A level slot in a robot's front cover gives its lidar a view. Make the visible floor and back of that slot. Datum: the robot's upright axis at the floor; distances are forward, in mm.

- The floor's upper face is at height 200, the back's face at 60 forward.
- The ABS cover's cut-out runs from height 197 to 238 and starts at 57 forward; its rear corners have radii of 18 below and 8 above. Your part is glued in there, flush with the skin, which at height 200 is an oval 416 wide reaching 211 forward.
- A 3 mm roof sheet starts at 68 forward, its underside at height 235.
- The lidar, 60 wide, reaches 197 forward. Its support, also 60 wide, fills the middle from there to the back and up it.

Visitors can touch the front edge. It carries no load. 120 a year.

The slot keeps one section across the whole robot, so a bent strip can make it, with no forming tool of its own. I take 3 mm ABS, which glues well to the cover and takes the same paint. The blank is laser-cut and bent hot over a form.

The inside radii are 15 mm below and 5 mm above. With 3 mm of sheet, the outer faces then match the cut-out's 18 and 8 mm corners. Past the upper bend, a 3 mm flat runs on to 68 mm, where the roof starts.

The front edge follows the skin's oval. The router rounds it over by 2 mm, because hands reach it. A channel 62 mm wide, 1 mm clear on each side, runs from 198 mm forward back through the floor, the back and the upper bend. It takes the lidar and its support, and leaves 13 mm of floor in front to join both sides.

The model, in FreeCAD:

```python
"""Slot liner. A bent strip that makes the floor and the back of the lidar's slot, cut flush with the skin. The floor's edge is rounded over."""

import FreeCAD as App
import Part
from FreeCAD import Vector
import math

BODY = [(20, 227, 228, 2.5), (55, 226, 227, 2.5), (100, 224, 225, 2.5), (150, 218, 220, 2.5), (200, 208, 211, 2.5), (235, 198, 199, 2.5),
        (290, 177, 174, 2.4), (340, 152, 145, 2.3), (390, 129, 120, 2.3), (440, 118, 104, 2.3), (500, 115, 99, 2.3), (570, 118, 99, 2.3),
        (640, 125, 103, 2.3), (720, 138, 109, 2.4), (790, 151, 113, 2.5), (840, 158, 113, 2.5), (865, 156, 108, 2.5), (890, 146, 98, 2.4),
        (908, 126, 86, 2.3), (920, 96, 71, 2.2), (929, 62, 55, 2.1), (939, 37, 37, 2), (947, 20, 21, 2)]
WALL = 3
DRAFT = 2
SLOT_FLOOR, SLOT_ROOF, SLOT_BACK, SLOT_RADII, SLOT_LIP = 200, 235, 60, (15, 5), 2
ROOF_Y = SLOT_BACK + SLOT_RADII[1] + 3  # where the liner meets the roof
LIDAR_Y = 167
LIDAR_W = 60


def bisect(values, place):
    """How many of the rising values are not above the place."""
    low, high = 0, len(values)
    while low < high:
        half = (low + high) // 2
        if place < values[half]:
            high = half
        else:
            low = half + 1
    return low


def curve(rows):
    """A smooth curve through rows of numbers that never overshoots them, as a fine table."""
    steps = [stride(a, b) for a, b in zip(rows, rows[1:])]
    rates = [[(v - u) / h for u, v in zip(a, b)] for a, b, h in zip(rows, rows[1:], steps)]
    slopes = [rates[0], *([2 * p * q / (p + q) if p * q > 0 else 0 for p, q in zip(a, b)] for a, b in zip(rates, rates[1:])), rates[-1]]
    table = []
    for k, h in enumerate(steps):
        count = math.ceil(5 * h)
        for t in (i / count for i in range(count)):
            table.append(tuple((1 + 2 * t) * (1 - t) ** 2 * a + t * (1 - t) ** 2 * h * p + t * t * (3 - 2 * t) * b + t * t * (t - 1) * h * q
                               for a, b, p, q in zip(rows[k], rows[k + 1], slopes[k], slopes[k + 1])))
    return table + [rows[-1]]


def stride(a, b):
    return math.hypot(b[0] - a[0], max(abs(v - u) for u, v in zip(a[1:], b[1:])))


def spaced(table, count):
    """So many rows of a table, at even steps."""
    run = [0]
    for a, b in zip(table, table[1:]):
        run.append(run[-1] + (stride(a, b) if len(a) > 2 else math.dist(a, b)))
    spots = [(min(bisect(run, s), len(run) - 1), s) for s in (run[-1] * k / (count - 1) for k in range(count))]
    return [tuple(u + (v - u) * (s - run[i - 1]) / (run[i] - run[i - 1]) for u, v in zip(table[i - 1], table[i])) for i, s in spots]


def between(table, low, high):
    return [row_at(table, low), *(r for r in table if low + 0.01 < r[0] < high - 0.01), row_at(table, high)]


def row_at(table, place):
    i = min(max(bisect([r[0] for r in table], place), 1), len(table) - 1)
    a, b = table[i - 1], table[i]
    return tuple(u + (v - u) * (place - a[0]) / (b[0] - a[0]) for u, v in zip(a, b))


def arch(a, b, n, draft=0, points=17):
    """Half an oval from (a, 0) over (0, b) to (-a, 0), whose sides lean in by the draft."""
    lean, fine = math.tan(math.radians(draft)) * b, []
    for t in (k * math.pi / 400 for k in range(401)):
        rise = round(math.sin(t), 12) ** (2 / n)
        fine.append(((a - lean * rise) * math.copysign(abs(math.cos(t)) ** (2 / n), math.cos(t)), b * rise))
    step = sum(math.dist(p, q) for p, q in zip(fine, fine[1:])) / (points - 1)
    ways = [Vector(-lean, way * b, 0).normalize() * step for way in (1, -1)]
    spline = Part.BSplineCurve()
    spline.interpolate(Points=[Vector(x, y, 0) for x, y in spaced(fine, points)], InitialTangent=ways[0], FinalTangent=ways[1],
                       Parameters=[float(k) for k in range(points)], Scale=False)
    return spline.toShape()


def half_oval(a, b, n, draft, past, points=17):
    """An arch whose sides run on past its base line."""
    flare = a + past * math.tan(math.radians(draft))
    ends = [Vector(-a, 0, 0), Vector(-flare, -past, 0), Vector(flare, -past, 0), Vector(a, 0, 0)]
    return Part.Wire([arch(a, b, n, draft, points), *(Part.makeLine(p, q) for p, q in zip(ends, ends[1:]))])


def body_skin():
    """One half of the body, bulging toward +Y."""
    rows = spaced(between(curve(BODY), 36, 943), 64)
    sections = []
    for z, a, b, n in rows:
        section = half_oval(a, b, n, DRAFT, 12)
        section.translate(Vector(0, 0, z))
        sections.append(section)
    return Part.makeLoft(sections, True, False, False, 8)


def flat(body, start, end, way):
    """A flat stretch of the strip between two (y, z) points of its middle line, square to the way."""
    sheet = Part.makeLine(Vector(-250, *start), Vector(-250, *end)).extrude(Vector(500, 0, 0))
    leaf = sheet.common(body).Faces[0]
    leaf.translate(way * (-WALL / 2))
    return leaf.extrude(way * WALL)


def bend(body, y, z, radius, start):
    """A quarter turn of the strip about (y, z), whose ends follow the skin along its middle line."""
    def across(angle, low, high, reach):
        c, s = math.cos(math.radians(angle)), math.sin(math.radians(angle))
        corners = [(-reach, low), (reach, low), (reach, high), (-reach, high), (-reach, low)]
        return Part.makePolygon([Vector(x, y + r * c, z + r * s) for x, r in corners])

    def half_width(angle):
        r = radius + WALL / 2
        py, pz = y + r * math.cos(math.radians(angle)), z + r * math.sin(math.radians(angle))
        return Part.makeLine(Vector(0, py, pz), Vector(250, py, pz)).common(body).Length

    ring = Part.Face(across(start, radius, radius + WALL, 250)).revolve(Vector(0, y, z), Vector(1, 0, 0), 90)
    angles = [start + 10 * k for k in range(10)]
    room = Part.makeLoft([across(a, radius - 1, radius + WALL + 1, half_width(a)) for a in angles], True)
    return ring.common(room).Solids[0]


def slot_lip(strip):
    """The edge along which the slot's floor meets the skin."""
    level = [e for e in strip.Edges if abs(e.CenterOfMass.z - SLOT_FLOOR) < 0.01]
    return max(level, key=lambda e: e.CenterOfMass.y)


body = body_skin()
low_y, low_z = SLOT_BACK + SLOT_RADII[0], SLOT_FLOOR + SLOT_RADII[0]
high_y, high_z = SLOT_BACK + SLOT_RADII[1], SLOT_ROOF - SLOT_RADII[1]
floor_z, back_y, roof_z = SLOT_FLOOR - WALL / 2, SLOT_BACK - WALL / 2, SLOT_ROOF + WALL / 2

floor = flat(body, (low_y, floor_z), (260, floor_z), Vector(0, 0, 1))
floor = floor.makeFillet(SLOT_LIP, [slot_lip(floor)])
back = flat(body, (back_y, low_z), (back_y, high_z), Vector(0, 1, 0))
roof = flat(body, (high_y, roof_z), (ROOF_Y, roof_z), Vector(0, 0, 1))
low_bend = bend(body, low_y, low_z, SLOT_RADII[0], 180)
high_bend = bend(body, high_y, high_z, SLOT_RADII[1], 90)
liner = floor.multiFuse([low_bend, back, high_bend, roof], 1e-4).removeSplitter()

# room for the lidar
width = LIDAR_W + 2
plate = Part.makeBox(width, 200, SLOT_ROOF - SLOT_FLOOR + 10, Vector(-width / 2, LIDAR_Y + LIDAR_W / 2 + 1 - 200, SLOT_FLOOR - 10))
plate = plate.makeFillet(6, [e for e in plate.Edges if e.BoundBox.ZLength > 1])
block = Part.makeBox(width, ROOF_Y + 1, SLOT_ROOF + 10 - SLOT_FLOOR, Vector(-width / 2, 0, SLOT_FLOOR))
liner = liner.cut(plate).cut(block).removeSplitter()

result = liner
Part.show(result)
```
